The video recorder and radio link of a small drone sit in one shielded module, which turns 1.6 W into heat. It also runs on the ground, when no rotor moves the air. The part wanted here takes that heat away.

- The module's shield is flat, faces down, and measures 21 mm across by 23.5 mm along the craft.
- A plastic cover lies 4.6 mm below it. The cover will get slots to suit this part, and air may pass along the craft.
- Plugs stand directly ahead of the shield; don't reach over them.
- No screw points are offered.
- The whole craft has a strict mass limit: at most 3 g here.
- Yearly quantity: 50,000.

The bare shield has 21 x 23.5 = 490 mm² to lose 1.6 W from. Fins are the cheap way to more surface, and with the same section all along they can be extruded in aluminium and sawn to length, without machining.

Height is the limit. I use 4 mm of the 4.6, which keeps the fins 0.6 mm off the cover. The base is 0.9 mm thick. Eight fins, also 0.9 mm, stand 2.87 mm apart and leave channels almost 2 mm wide and 3.1 deep; closer fins would choke air that moves only by its own warmth. They run along the craft, the way the air can pass.

Fins and channels together give about 1,660 mm², over three times the bare shield. The part weighs 2.6 g.

That isn't enough on the ground. Still air and radiation together take about 10 W/m²K at best, and less in narrow channels under a warm plate, so 1.6 W heats the part by at least 1.6 / (0.00166 x 10) = 96 K. On a day of 40 °C that makes 136 °C, where such electronics commonly bear 85 °C. The 45 K between allow 0.7 W, and no fins within 4.6 mm and 3 g will double that. I therefore ask the module's designer for software that holds it to 0.7 W while the rotors stand, which makes 82 °C at best, and to less if it still nears 85 °C. So on the ground the module can't work at full power.

It matches the shield's outline and has a flat back for thermal adhesive, so it needs no holes. Black anodising helps it to radiate while the craft stands still.

The model, in OpenSCAD:

```openscad
// Heat sink.

$fn = 96;

VIDEO = [21, 28, 2.6];
VIDEO_STRIP = 4.5;
SINK_FINS = 8;
SINK_FIN = 0.9;
SINK_BASE = 0.9;
SINK_H = 4;
SINK_PITCH = (VIDEO[0] - SINK_FIN) / (SINK_FINS - 1);
SINK_L = VIDEO[1] - VIDEO_STRIP;

// The heat sink's section; the fins hang down from y = 0.
module sink_section() {
    translate([-VIDEO[0] / 2, -SINK_BASE])
        square([VIDEO[0], SINK_BASE]);
    for (k = [0 : SINK_FINS - 1])
        translate([k * SINK_PITCH - VIDEO[0] / 2, -SINK_H])
            square([SINK_FIN, SINK_H]);
}

module sink() {
    rotate([90, 0, 0])
        linear_extrude(height = SINK_L, center = true)
            sink_section();
}

sink();
```
